This piece closes the underside of a 7 kg laboratory module and carries its junction board. Warm air from a heat sink should also leave through it: give it at least 40 cm² of openings.

Datum: the module's rear face (x), its middle (y) and the bench (z).
- The outer shell's inner faces are at y ±82.5 and x 224.5.
- Feet 8 mm high stand under it. The rear ones take M4 screws at (18, ±73.5); the front ones share the front pillars' screws.
- Four pillars with M4 threads stand on it at (208, ±73.5) and (41, ±58) and carry the rest of the module.
- The rear panel's inner face is at x 1.5. Its M3 screws come in at y −60, 0 and 60, z 16.5, and need threads here.
- Junction board: M3 standoffs, 47 × 93 about (62, 0).

Dry room, 150 a year.

A floor with one row of threads at its rear is a plate with a single bend: 1.5 mm DC01 steel, laser cut and folded.

It is 164.4 mm wide and ends at x 224.2, which leaves 0.3 mm to the shell on three sides. The upstand lies against the rear panel and reaches z 22, enough for clinch nuts at z 16.5. It also stiffens the edge near the rear feet.

Those feet stand 28 mm from the nearest pillars. Even if all 7 kg stood on these two, they would carry 34 N each, or 950 N mm. A strip only 20 mm wide would then see 127 MPa, so no rib is needed.

The air leaves through 38 slots, 4 mm wide on a 6 mm pitch, about 52 cm² together. They lie between the fixing points and leave the metal round pillars and feet whole. The ten slots from y ±33 to ±57 end at x 32, because of the board's two rear standoffs. If they ran to 35 like the eight between them, those at y ±45 would end 3.7 mm from the standoffs' centres and leave a web of 1.6 mm, which would bulge as they are pressed in; a clinched M3 standoff wants about 6 mm. Ending at 32 gives 6.6 mm. Pillar screws have 4.5 mm clearance holes; rear feet and board get clinched threads.

The model, in CadQuery:

```python
"""Chassis."""

import cadquery as cq

SIDES = (-1, 1)
CLEARANCE = {2: 2.4, 3: 3.4, 4: 4.5, 6: 6.6}
CLINCH_HOLE = {3: 4.2, 4: 5.4}
SHEET = 1.5
STEEL_BEND = 1.0
BASE_VENT_HEIGHT, VENT_PITCH = 4, 6
WALL_GAP = 0.3
BASE_L = 226
BASE_W = 168
FOOT_H = 8
RIM_Y = 73.5  # line of the front pillars and the feet
FRONT_PILLARS, REAR_PILLARS, REAR_FEET = ([(x, s * y) for s in SIDES] for x, y in ((208, RIM_Y), (41, 58), (18, RIM_Y)))
FLOOR_VENTS = [(21, 8, 8, 35), (-33, 5, 8, 32), (57, 5, 8, 32), *[(y, 3, 50, 110) for y in (75, -63)], (39, 14, 47, 84)]  # more way out for the warm air; those that end at 32 clear the board's standoffs
CHASSIS_HALF = BASE_W / 2 - SHEET - WALL_GAP
UPSTAND_TOP = 22
UPSTAND_SCREWS = [(k * 60, 16.5) for k in (-1, 0, 1)]


def corners(length, width, inset=4.5):
    return [(i * (length / 2 - inset), j * (width / 2 - inset)) for i in SIDES for j in SIDES]


JUNCTION_BOARD = (56, 102)
JUNCTION_BOARD_AT = (62, 0)


def about(centre, points):
    return [(centre[0] + x, centre[1] + y) for x, y in points]


def level(z):
    return cq.Workplane("XY", origin=(0, 0, z))


def side(y):
    """Sketch plane with x and z; it extrudes toward -y."""
    return cq.Workplane("XZ", origin=(0, y, 0))


def end(x):
    """Sketch plane with y and z; it extrudes toward +x."""
    return cq.Workplane("YZ", origin=(x, 0, 0))


def circles(plane, points, d):
    return plane.pushPoints(points).circle(d / 2).extrude(SHEET)


front = BASE_L - SHEET - WALL_GAP
chassis = (
    side(CHASSIS_HALF)
    .polyline([
        (SHEET, UPSTAND_TOP), (SHEET, FOOT_H), (front, FOOT_H),
        (front, FOOT_H + SHEET), (2 * SHEET, FOOT_H + SHEET), (2 * SHEET, UPSTAND_TOP),
    ])
    .close()
    .extrude(2 * CHASSIS_HALF)
    .edges(cq.selectors.NearestToPointSelector((SHEET, 0, FOOT_H)))
    .fillet(STEEL_BEND + SHEET)
    .edges(cq.selectors.NearestToPointSelector((2 * SHEET, 0, FOOT_H + SHEET)))
    .fillet(STEEL_BEND)
)

chassis = (
    chassis
    .cut(circles(end(SHEET), UPSTAND_SCREWS, CLINCH_HOLE[3]))
    .cut(circles(level(FOOT_H), FRONT_PILLARS + REAR_PILLARS, CLEARANCE[4]))
    .cut(circles(level(FOOT_H), REAR_FEET, CLINCH_HOLE[4]))
    .cut(circles(level(FOOT_H), about(JUNCTION_BOARD_AT, corners(*JUNCTION_BOARD)), CLINCH_HOLE[3]))
)

for top, rows, start, stop in FLOOR_VENTS:
    chassis = chassis.cut(
        level(FOOT_H)
        .pushPoints([((start + stop) / 2, top - k * VENT_PITCH) for k in range(rows)])
        .slot2D(stop - start, BASE_VENT_HEIGHT)
        .extrude(SHEET)
    )

result = chassis
```
